A lid press has a flat steel arm above and a plastic bell below that fits over the lid. Please design the piece that joins them, 150 a year.

Datum: the arm's underside, on the press's plumb axis. The arm has two M4 screws, 17 mm to the left and right, which reach 8 mm down. The bell's round stem is 44 mm across, and its flat end is 62 mm below the datum. An 18 mm vent runs up through the stem's middle. Two M4 screws come up out of the stem's flat end, 15 mm in front of and behind the axis, and stand out 11 mm. The bell must stay centred on the axis.

The arm's upright leg stands 51 mm behind the axis. The press pushes with 60 N. Steam, milk and daily cleaning reach the part, and it works right above open drinks.

All but the threads and one milled groove is round and on one axis, so I turn it from acetal bar. Acetal takes no harm from milk or hot water, has no paint to flake into a drink, and holds an M4 thread at this load: 60 N over the whole face is next to nothing.

It is 66 mm high. The top 62 fill the space to the bell's stem, and the last 4 form a rim round it. That recess is 44.2 mm wide and centres the bell, so the screws only have to hold it.

The outside is 74 mm over the lower 24 mm and 72 above, which leaves 14 mm to the arm's leg. An 18 mm bore runs through the middle and carries on the bell's vent. The flat arm shuts its upper end, and the bore alone would vent nothing, so a groove 6 mm wide and 3 deep in the top face leads from the bore straight to the front edge, between the two screws. The threads are 10.5 mm deep on top and 13 below, each about 2 mm deeper than its screw reaches.

The part in FreeCAD (millimetres):

```python
"""Press pad. z = 0 is the rim's lower edge; the datum, the arm's underside, is z = 66."""

import math
import FreeCAD as App
import Part
from FreeCAD import Vector

PRESS_D = 74
PRESS_Z = 1151
PRESS_PAD = 24
PRESS_TOP = 1217
BELL_STEM = 44
BELL_SUNK = 4
Z = Vector(0, 0, 1)
PITCH = {2.5: 0.45, 3: 0.5, 4: 0.7, 5: 0.8, 6: 1, 8: 1.25}


def half_section(points):
    """The face that a round piece is revolved from: (radius, z)."""
    points = [Vector(r, 0, z) for r, z in points]
    return Part.Face(Part.makePolygon(points + points[:1]))


def turn(profile):
    return half_section(profile).revolve(Vector(0, 0, 0), Z, 360)


def tap(points, z, d, depth, normal=Z):
    """Blind threads, with the tap drill three pitches deeper."""
    core, floor = (d - PITCH[d]) / 2, depth + 3 * PITCH[d]
    tip = floor + core / math.tan(math.radians(59))
    thread = turn([(0, 0), (d / 2, 0), (d / 2, -depth), (core, -depth), (core, -floor), (0, -tip)])
    turned = App.Rotation(Z, normal)
    return [thread.transformed(App.Placement(Vector(x, y, z), turned).toMatrix()) for x, y in points]


PAD_H = PRESS_TOP - PRESS_Z
PAD_VENT = 18
PAD_HOLES, PAD_THREAD = [(k * 17, 0) for k in (-1, 1)], 10.5
BELL_SCREWS = [(0, -15), (0, 15)]
BELL_THREAD = 13
VENT_GROOVE = (6, 3)  # width and depth; it leads the vent out to the front, under the flat arm


def make_press_pad():
    edge = 0.4  # chamfer on the sharp edges
    rim = PRESS_D / 2
    body = rim - 1
    stem = (BELL_STEM + 0.2) / 2
    vent = PAD_VENT / 2
    pad = turn([
        (stem + edge, 0),
        (rim - edge, 0),
        (rim, edge),
        (rim, PRESS_PAD - edge),
        (rim - edge, PRESS_PAD),
        (body, PRESS_PAD),
        (body, PAD_H - edge),
        (body - edge, PAD_H),
        (vent + edge, PAD_H),
        (vent, PAD_H - edge),
        (vent, BELL_SUNK + edge),
        (vent + edge, BELL_SUNK),
        (stem, BELL_SUNK),
        (stem, edge),
    ])
    threads = tap(PAD_HOLES, PAD_H, 4, PAD_THREAD)
    threads += tap(BELL_SCREWS, BELL_SUNK, 4, BELL_THREAD, -Z)
    width, depth = VENT_GROOVE
    groove = Part.makeBox(width, PRESS_D, depth, Vector(-width / 2, -PRESS_D, PAD_H - depth))
    return pad.cut(threads + [groove])


result = make_press_pad()
Part.show(result)
```
